The forearm of a welding robot rolls about its long axis and carries the wrist; 1,200 a year. Distances are in mm from the wrist's pivot, back along the roll axis, up, or to the side. The roll shaft's end is 344 back, with a 90 pilot and eight M6 threads on a 77 circle. The wrist's gear unit bolts to a face 68 to the side, in a 90 seat, with twelve M3 on an 82 circle. A wrist drum of 50 radius turns on the centreline, and its cheek sweeps past 52 to the side. Two crosswise motors, 40 square and 100 long, lie 272 back and 83 up, and 207 back and 90 up; belts link them to the wrist. Each motor hangs on a plate, which two M4 screws, 28 above and below the shaft, hold to a face 72 to the side. A rubber buffer on an M6 stud, 74 back on the beam, stops the wrist's swing. A 30 cable guard runs from the hollow roll shaft to the wrist, and four thin leads reach the motors. Loads are 54 N·m of twist, and 4 kg 102 ahead of the pivot plus a 2 kg wrist, at 3 g.

The cable owns the centreline, so the structure goes to one side: a round root, a motor box above the cable, and a beam beside it. The beam's inner face is 54 from the centreline, 4 clear of the wrist drum. The raised collar round the gear unit ends at 53, which leaves the cheek 1.

A356-T6 keeps the moving mass low. The belt and motor rooms are hollows with walls of about 6, so I sand-cast it over a core and leave the beam's outer side open for the belts, under a separate cover.

The root is 12 thick at its screws and has a 60 bore for guard and leads. At 3 g payload and wrist bend the root with (4 × 0.446 + 2 × 0.344) × 29.4 = 73 N·m, about 470 N on the worst M6. The motor room is 149 long, 100 wide and 72 high. A window in its floor lets the leads in.

The part in FreeCAD (millimetres):

```python
"""Forearm. The origin lies on the roll axis, 640 behind the wrist's pivot: x forward, z up, the beam on the -y side."""

import math
import FreeCAD as App
import Part
from FreeCAD import Vector

CENTRE = [(0, 0)]


def sense(way):
    return 1 if way[0] == "+" else -1


def polar(radius, angle, centre=(0, 0)):
    return centre[0] + radius * math.cos(math.radians(angle)), centre[1] + radius * math.sin(math.radians(angle))


def ring(pcd, count, start=0):
    return [polar(pcd / 2, start + k * 360 / count) for k in range(count)]


def disc(d, centre=(0, 0)):
    """An outline is a band drawn anticlockwise round circles (u, v, radius); a negative radius is a hollow."""
    return [(*centre, d / 2)]


def rect(u0, v0, u1, v1, r):
    return [(u0 + r, v0 + r, r), (u1 - r, v0 + r, r), (u1 - r, v1 - r, r), (u0 + r, v1 - r, r)]


def grown(circles, by):
    return [(u, v, r + by) for u, v, r in circles]


def moved(circles, by):
    return [(u + by[0], v + by[1], r) for u, v, r in circles]


def corners(*points):
    """The outline of a polygon (u, v, corner radius), given anticlockwise."""
    circles = []
    for before, (u, v, r), after in zip(points[-1:] + points[:-1], points, points[1:] + points[:1]):
        a, b = math.atan2(v - before[1], u - before[0]), math.atan2(after[1] - v, after[0] - u)
        turn = (b - a + math.pi) % math.tau - math.pi
        r = math.copysign(r, turn)
        circles.append((*polar(r / math.cos(turn / 2), math.degrees(a + turn / 2) + 90, (u, v)), r))
    return circles


GT2_PITCH = 2


def pitch_radius(teeth):
    return teeth * GT2_PITCH / math.tau


def belt_centres(first, second, teeth):
    r1, r2 = pitch_radius(first), pitch_radius(second)
    straight = teeth * GT2_PITCH - math.pi * (r1 + r2)
    return (straight + math.sqrt(straight**2 - 8 * (r1 - r2) ** 2)) / 4


WRIST_CENTRE = (640, 0)
STOCK = 3  # machining stock on castings
DRAFT = 1.5
LEAD_IN = 0.5
SLIP = 0.06  # play of the root's bore on the shaft's pilot
NIP = 0.2  # a vee's cutter stands this far above the face
TICK = 0.6
RUN_OUT = 2.5  # pitches drilled beyond a thread
PITCH = {3: 0.5, 4: 0.7, 5: 0.8, 6: 1, 8: 1.25, 10: 1.5, 12: 1.75, 16: 2}
TAP_DRILL = {3: 2.5, 4: 3.3, 5: 4.2, 6: 5, 8: 6.8, 10: 8.5, 12: 10.2, 16: 14}
CLEAR = {3: 3.4, 4: 4.5, 5: 5.5, 6: 6.6, 8: 9, 10: 11, 16: 18}
COVER_BOSS_D = 15
FOREARM_SCREWS = ring(77, 8, 22.5)
J4_SEAL_BORE = 90
TIP_D = 104
FOREARM = [(319, -36, 14), (368, -10, 40), (484, -75, -78), (*WRIST_CENTRE, TIP_D / 2), (460, 104, 32), (320, 124, 12)]
FOREARM_RIM_Y, BEAM_Y, MOTOR_BOX_Y, MOTOR_BOX_Z = -88, -54, 42, 50
FOREARM_WALL, FOREARM_EDGE = 6, 5
FOREARM_PLAN = corners((250, -120, 9), (740, -120, 9), (740, BEAM_Y, 9), (477, BEAM_Y, 52), (473, MOTOR_BOX_Y, 9), (250, MOTOR_BOX_Y, 9))  # the motor box narrows into the beam
CABLE_RELIEF = corners((BEAM_Y, -90, 5), (90, -90, 5), (90, MOTOR_BOX_Z, 5), (BEAM_Y, MOTOR_BOX_Z, 14))  # under the motor box
ROOT_X, ROOT_D, ROOT_SEAT_X, ROOT_BORE, SCOOP_D = 293, 114, 308, 60, 94
ROOT_WEB, ROOT_WEB_X = [(0, 0, ROOT_D / 2), (31, 56, 5), (-52, 56, 5)], (307, 400)
SCOOP_TRIM, SCOOP_COVE, SCOOP_EDGE = corners((305, 100, 22), (322, 30, 60), (346, -28, 60), (392, -64, 22), (450, -64, 22), (450, 100, 22)), 20, 4
MOTOR_ROOM, MOTOR_ROOM_Y = rect(317, MOTOR_BOX_Z + 5, 466, 127, 8), (-64, 36)
MOTOR_BOX_HOLE, MOTOR_BOX_HOLE_D = (362, 86), 20
WIRE_WINDOW = rect(320, -22, 344, 18, 7)
WRIST_MOTOR_Y = -72
BULKHEAD, BULKHEAD_SEAT = rect(300, 42, 472, 140, 10), rect(332, 46, 462, 127, 7)
J5_PULLEY, J5_MOTOR_PULLEY, J5_BELT_TEETH = 48, 40, 328
J6_PULLEY, J6_MOTOR_PULLEY, J6_BELT_TEETH = 90, 25, 284
J5_BELT_ANGLE = 163
J6_BELT_ANGLE = 156.5
J5_MOTOR_AT = polar(belt_centres(J5_PULLEY, J5_MOTOR_PULLEY, J5_BELT_TEETH), J5_BELT_ANGLE, WRIST_CENTRE)
J6_MOTOR_AT = polar(belt_centres(J6_PULLEY, J6_MOTOR_PULLEY, J6_BELT_TEETH), J6_BELT_ANGLE, WRIST_CENTRE)
WRIST_PLATE_SLOTS = [(0, -28), (0, 28)]
MOTOR_WINDOW = rect(-32, -22, 25, 22, 7)
WRIST_PLATE_SCREWS = [(at[0] + u, at[1] + v) for at in (J5_MOTOR_AT, J6_MOTOR_AT) for u, v in WRIST_PLATE_SLOTS]
J5_SEAT_Y, TIP_FLOOR_Y = -68, -77.5
J5_UNIT_SCREWS = ring(82, 12, 15)
J5_BUFFER_AT = (566, 0)
BEAM_STEP = rect(598, 40, 604, 66, 2.5)  # faced level with the collar, since the wrist's cheek sweeps over it
J5_COLLAR_D, J5_COLLAR_Y = 101, -53
FOREARM_COVER_SCREWS = [(319, 124), (316, 44), (317, -38), (392, -29), (486, 12), (580, -21), (682, 0), (584, 72), (480, 118)]
# kind, way, level, spots, size, depth, above
FOREARM_CUTS = {
    "rim": ("face", "-Y", FOREARM_RIM_Y, CENTRE, grown(FOREARM, 5), 0, STOCK),
    "plate seat": ("pocket", "-Y", WRIST_MOTOR_Y, CENTRE, BULKHEAD_SEAT, 0, STOCK),
    "plate screws": ("thread", "-Y", WRIST_MOTOR_Y, WRIST_PLATE_SCREWS, 4, 10, 0),
    "cover screws": ("thread", "-Y", FOREARM_RIM_Y, FOREARM_COVER_SCREWS, 4, 10, 0),
    "J5 collar": ("bore", "+Y", J5_COLLAR_Y, [WRIST_CENTRE], J5_COLLAR_D + 3, 0, STOCK),
    "beam step": ("pocket", "+Y", J5_COLLAR_Y, CENTRE, grown(BEAM_STEP, 4), 0, STOCK),
    "J5 unit seat": ("seat", "+Y", J5_COLLAR_Y, [WRIST_CENTRE], 90, J5_COLLAR_Y - J5_SEAT_Y, 0),
    "J5 unit passage": ("bore", "+Y", J5_SEAT_Y, [WRIST_CENTRE], 62, 11, 0),
    "J5 unit screws": ("thread", "+Y", J5_SEAT_Y, [(WRIST_CENTRE[0] + u, v) for u, v in J5_UNIT_SCREWS], 3, 7, 0),
    "buffer": ("thread", "+Y", BEAM_Y, [J5_BUFFER_AT], 6, 12, 0),
    "J4 zero mark": ("vee", "+Y", ROOT_D / 2, [(ROOT_X, 0, 0)], 10, TICK, 0),
    "J5 zero mark": ("vee", "+Y", BEAM_Y, [(WRIST_CENTRE[0] - 53, 0, 180)], 8, TICK, 0),
    "root face": ("face", "-X", ROOT_X, CENTRE, disc(ROOT_D + 4), 0, STOCK),
    "root pilot": ("seat", "-X", ROOT_X, CENTRE, J4_SEAL_BORE + SLIP, 3, 0),
    "root bore": ("bore", "-X", ROOT_X + 3, CENTRE, ROOT_BORE, 15, 0),
    "root screws": ("hole", "-X", ROOT_X + 3, FOREARM_SCREWS, CLEAR[6], 15, 0),
    "root screw seat": ("back face", "+X", ROOT_SEAT_X, CENTRE, 90, 0, 2),
}
WAYS = {"+X": Vector(1, 0, 0), "-X": Vector(-1, 0, 0), "+Y": Vector(0, 1, 0), "-Y": Vector(0, -1, 0), "+Z": Vector(0, 0, 1), "-Z": Vector(0, 0, -1)}


def point(axis, level, spot=(0, 0)):
    u, v = spot
    return {"X": Vector(level, u, v), "Y": Vector(u, level, v), "Z": Vector(u, v, level)}[axis[-1]]


def put(way, level, spot=(0, 0), angle=0):
    """Stands a piece's z axis on a face."""
    x, z = point(way, 0, polar(1, angle)), WAYS[way]
    return App.Placement(point(way, level, spot), App.Rotation(x, z.cross(x), z, "ZXY"))


def arcs(circles):
    """Start, middle and end of the arc that the band makes on each circle."""
    normals = [math.degrees(math.atan2(b[1] - a[1], b[0] - a[0]) - math.acos((a[2] - b[2]) / math.dist(a[:2], b[:2]))) for a, b in zip(circles, circles[1:] + circles[:1])]
    for (u, v, r), first, last in zip(circles, normals[-1:] + normals[:-1], normals):
        turn = (last - first) % 360 if r > 0 else -((first - last) % 360)
        yield [polar(r, first + share * turn, (u, v)) for share in (0, 0.5, 1)]


def outline(axis, level, circles):
    if len(circles) == 1:
        u, v, r = circles[0]
        return Part.Wire([Part.Circle(point(axis, level, (u, v)), WAYS["+" + axis[-1]], r).toShape()])
    bends = [[point(axis, level, spot) for spot in bend] for bend in arcs(circles)]
    edges = []
    for bend, after in zip(bends, bends[1:] + bends[:1]):
        edges.append(Part.Arc(*bend).toShape())
        edges.append(Part.LineSegment(bend[2], after[0]).toShape())
    return Part.Wire(edges)


def prism(axis, start, end, circles):
    return Part.Face(outline(axis, start, circles)).extrude(WAYS["+" + axis[-1]] * (end - start))


def rim(shape, axis, level):
    return [e for e in shape.Edges if all(abs(v.Point["XYZ".index(axis)] - level) < 1e-3 for v in e.Vertexes)]


def drafted(axis, start, end, circles, edge=0, draft=DRAFT):
    """A cast block that narrows from start to end, where its edge is rounded."""
    if draft:
        narrow = grown(circles, -abs(end - start) * math.tan(math.radians(draft)))
        block = Part.makeLoft([outline(axis, start, circles), outline(axis, end, narrow)], True, True)
    else:
        block = prism(axis, start, end, circles)
    if edge:
        block = block.makeFillet(edge, rim(block, axis, end))
    return block


def cutter(kind, size, depth, above):
    """What a round cut takes away, with the face at z = 0."""
    r = size / 2
    if kind == "thread":
        core, drilled = TAP_DRILL[size] / 2, depth + RUN_OUT * PITCH[size]
        line = [(r, above), (r, -depth), (core, -depth), (core, -drilled), (0, -drilled - core * math.tan(math.radians(20)))]
    elif kind == "seat":
        line = [(r + LEAD_IN, 0), (r, -LEAD_IN), (r, -depth)]
    else:
        line = [(r, above and above + 0.5), (r, -depth)]
    section = [(0, line[0][1]), *line]
    if line[-1][0] > 0:
        section.append((0, line[-1][1]))
    points = [Vector(x, 0, z) for x, z in section]
    return Part.Face(Part.makePolygon(points + points[:1])).revolve(Vector(0, 0, 0), Vector(0, 0, 1), 360)


def vee(length, depth):
    """What a 90 degree point takes away along x, with the face at z = 0."""
    tip, side, middle = Vector(0, 0, -depth), Vector(0, depth + NIP, NIP), Vector(0, 0, NIP)
    groove = Part.Face(Part.makePolygon([tip, side, Vector(0, -depth - NIP, NIP), tip])).extrude(Vector(length, 0, 0))
    end = Part.Face(Part.makePolygon([tip, side, middle, tip])).revolve(Vector(0, 0, 0), Vector(0, 0, 1), 180)
    return groove.multiFuse([end, end.mirror(Vector(length / 2, 0, 0), Vector(1, 0, 0))])


def machine(piece, cuts):
    """Cuts faces, pockets, vees, bores, holes and threads into the piece."""
    for kind, way, level, spots, size, depth, above in cuts.values():
        if kind in ("face", "pocket"):
            top, floor = level + sense(way) * (above and above + 0.5), level - sense(way) * depth
            for spot in spots:
                piece = piece.cut(prism(way, floor, top, moved(size, spot)))
        elif kind == "vee":
            tool = vee(size, depth)
            for *start, angle in spots:
                piece = piece.cut(tool.transformed(put(way, level, start, angle).toMatrix()))
        else:
            tool = cutter(kind, size, depth, above)
            for spot in spots:
                piece = piece.cut(tool.transformed(put(way, level, spot).toMatrix()))
    return piece.removeSplitter()


def forearm_body():
    scoop = prism("X", *ROOT_WEB_X, ROOT_WEB)
    scoop = scoop.cut(drafted("Z", -ROOT_D, MOTOR_BOX_Z + 1, SCOOP_TRIM, SCOOP_COVE, 0))
    # the trimmed edge under the web, clear of the web's own edges that start at its back
    trimmed = [e for e in scoop.Edges if e.BoundBox.ZMax < 1 and e.BoundBox.XMin > ROOT_WEB_X[0] + 1]
    scoop = scoop.makeFillet(SCOOP_EDGE, trimmed)
    scoop = scoop.fuse(prism("X", ROOT_X - STOCK, ROOT_WEB_X[0], disc(ROOT_D)))

    relief = prism("X", ROOT_X, WRIST_CENTRE[0], CABLE_RELIEF)
    relief = relief.fuse(prism("Z", MOTOR_BOX_Z - 1, MOTOR_BOX_Z + FOREARM_EDGE, rect(ROOT_X, BEAM_Y + CABLE_RELIEF[-1][2], WRIST_CENTRE[0], ROOT_D, 5)))
    relief = relief.cut(drafted("Z", ROOT_D, MOTOR_BOX_Z, FOREARM_PLAN, FOREARM_EDGE, 0))

    body = drafted("Y", FOREARM_RIM_Y - STOCK, MOTOR_BOX_Y + 5, FOREARM, draft=1)
    body = body.common(prism("Z", -200, 200, FOREARM_PLAN))
    body = body.makeFillet(FOREARM_EDGE, [e for e in body.Edges if e.BoundBox.YMin > BEAM_Y - 1])
    body = body.cut(relief)
    body = body.fuse(scoop)
    body = body.cut(drafted("X", ROOT_WEB_X[1] + 20, ROOT_SEAT_X + 2, disc(SCOOP_D + 3), draft=1))
    body = body.fuse(drafted("Y", BEAM_Y, J5_COLLAR_Y + STOCK, BEAM_STEP, 1, 5))
    body = body.fuse(drafted("Y", BEAM_Y - 4, J5_COLLAR_Y + STOCK, disc(J5_COLLAR_D, WRIST_CENTRE)))
    return body.removeSplitter()


def forearm_casting():
    belt_room = drafted("Y", FOREARM_RIM_Y - STOCK, BEAM_Y - FOREARM_WALL, grown(FOREARM, -FOREARM_WALL), 3)
    belt_room = belt_room.cut(drafted("Y", BEAM_Y, WRIST_MOTOR_Y - STOCK, BULKHEAD))
    belt_room = belt_room.cut(drafted("Y", BEAM_Y, TIP_FLOOR_Y, disc(TIP_D - 2, WRIST_CENTRE)))
    belt_room = belt_room.cut(drafted("Y", BEAM_Y, TIP_FLOOR_Y + 3, disc(18, J5_BUFFER_AT), 3))
    for at in FOREARM_COVER_SCREWS:
        belt_room = belt_room.cut(drafted("Y", BEAM_Y, FOREARM_RIM_Y - STOCK - 1, disc(COVER_BOSS_D + 1, at)))

    casting = forearm_body().cut(belt_room)
    casting = casting.cut(drafted("Y", *MOTOR_ROOM_Y, MOTOR_ROOM, 4, 0.3))
    for at in (J5_MOTOR_AT, J6_MOTOR_AT):
        casting = casting.cut(prism("Y", FOREARM_RIM_Y, MOTOR_ROOM_Y[0] + 1, moved(MOTOR_WINDOW, at)))
    casting = casting.cut(prism("Y", 0, MOTOR_BOX_Y + 1, disc(MOTOR_BOX_HOLE_D, MOTOR_BOX_HOLE)))
    casting = casting.cut(prism("Z", ROOT_BORE / 2, MOTOR_BOX_Z + 14, WIRE_WINDOW))
    casting = casting.cut(prism("X", ROOT_X - STOCK, ROOT_SEAT_X + 3, disc(ROOT_BORE - 2 * STOCK)))
    return casting.removeSplitter()


forearm = machine(forearm_casting(), FOREARM_CUTS)

result = forearm
Part.show(result)
```
